One of the two elastic layers of an underwater artificial muscle, this one parts a live electrode at 5 kV from the earthed water below. Each robot is proved at 6.25 kV. From the body's centre, x right and y forward, the body measures 39 x 90 mm, and the layer is bonded everywhere except in a free window, 26 x 44 mm centred at y = 1. Fin roots fill the front corners outside x = 15 and ahead of a line from (15, 39.8) to (19.5, 36.8). The supply reaches a 2.6 mm electrode pad at (10, −24.5) from below. Set free, the muscle arches the body and draws the window's width in to 23.8 mm. Laid flat, this layer must pull with 0.6 to 0.7 N across the window, and voltage must never slacken it. The yearly need is five.

The film has to be elastic and insulating at once. A dielectric silicone that bears 60 V/µm does both. At 0.13 mm the field is 38 V/µm at work and 48 in the proof test; 0.10 mm would see 62.5.

The pull comes from stretching it 1.22 times both ways, from about 0.19 mm as cast. With a shear modulus of 0.11 MPa that gives 0.114 MPa, or 0.114 × 0.13 × 44 = 0.65 N. In the arch the stretch across falls to 1.117 and the pull to 0.078 MPa. The electrostatic pressure is at most 0.037 MPa at 5 kV and 0.057 in the proof test, so the film stays taut.

It covers the whole body, which leaves 6.5 mm of bond beside the window. The front corners are notched to clear the fin roots by 0.4 mm. A 1.6 mm port opens onto the pad and leaves 0.5 mm of pad covered all round. The laser cuts it while a tacky carrier holds the stretch.

The model, in build123d:

```python
"""Lower membrane. Dielectric between the electrode and the water below, with the port for the contact."""

import math
from build123d import *

BODY_LENGTH = 90
BODY_WIDTH = 39
CORNER_R = 1
PLAY = 0.4  # round pieces that lie side by side in one layer
SWEEP = 33
SPAR_WIDTH = 6
SPAR_SETBACK = 1  # from the body's front corner to the fin's leading edge
SPAR_LAP = 4.5  # the fin root's reach inside the body's edge
ELECTRODE_LENGTH = 42
ELECTRODE_SETBACK = 23  # from the front of the body
LEAD_X = 10
PORT_D = 1.6
PORT_SETBACK = 4.5  # behind the electrode: the pad lies outside the window, where the layer is bonded and can't move
MEMBRANE_T = 0.13  # as stretched
SIDE_X = BODY_WIDTH / 2
FRONT_Y = BODY_LENGTH / 2
SLOPE = math.tan(math.radians(SWEEP))
SPAR_Y = FRONT_Y - SPAR_SETBACK
SPAR_CHORD = SPAR_WIDTH / math.cos(math.radians(SWEEP))
ELECTRODE_Y = FRONT_Y - ELECTRODE_SETBACK - ELECTRODE_LENGTH / 2
PORT_Y = ELECTRODE_Y - ELECTRODE_LENGTH / 2 - PORT_SETBACK


def body_outline():
    """The body's outline, its front corners notched to clear the fin roots."""
    notch_x = SIDE_X - SPAR_LAP - PLAY
    shoulder_y = SPAR_Y - SPAR_CHORD - PLAY / math.cos(math.radians(SWEEP))
    right = [(SIDE_X, -FRONT_Y), (SIDE_X, shoulder_y), (notch_x, shoulder_y + (SIDE_X - notch_x) * SLOPE), (notch_x, FRONT_Y)]
    with BuildSketch() as plan:
        Polygon(*right, *[(-x, y) for x, y in reversed(right)], align=None)
        fillet(plan.vertices(), CORNER_R)
    return plan.sketch


outline = body_outline()
with BuildPart() as part:
    extrude(outline, amount=MEMBRANE_T)
    with Locations((LEAD_X, PORT_Y)):
        Hole(PORT_D / 2)

result = part.part
```
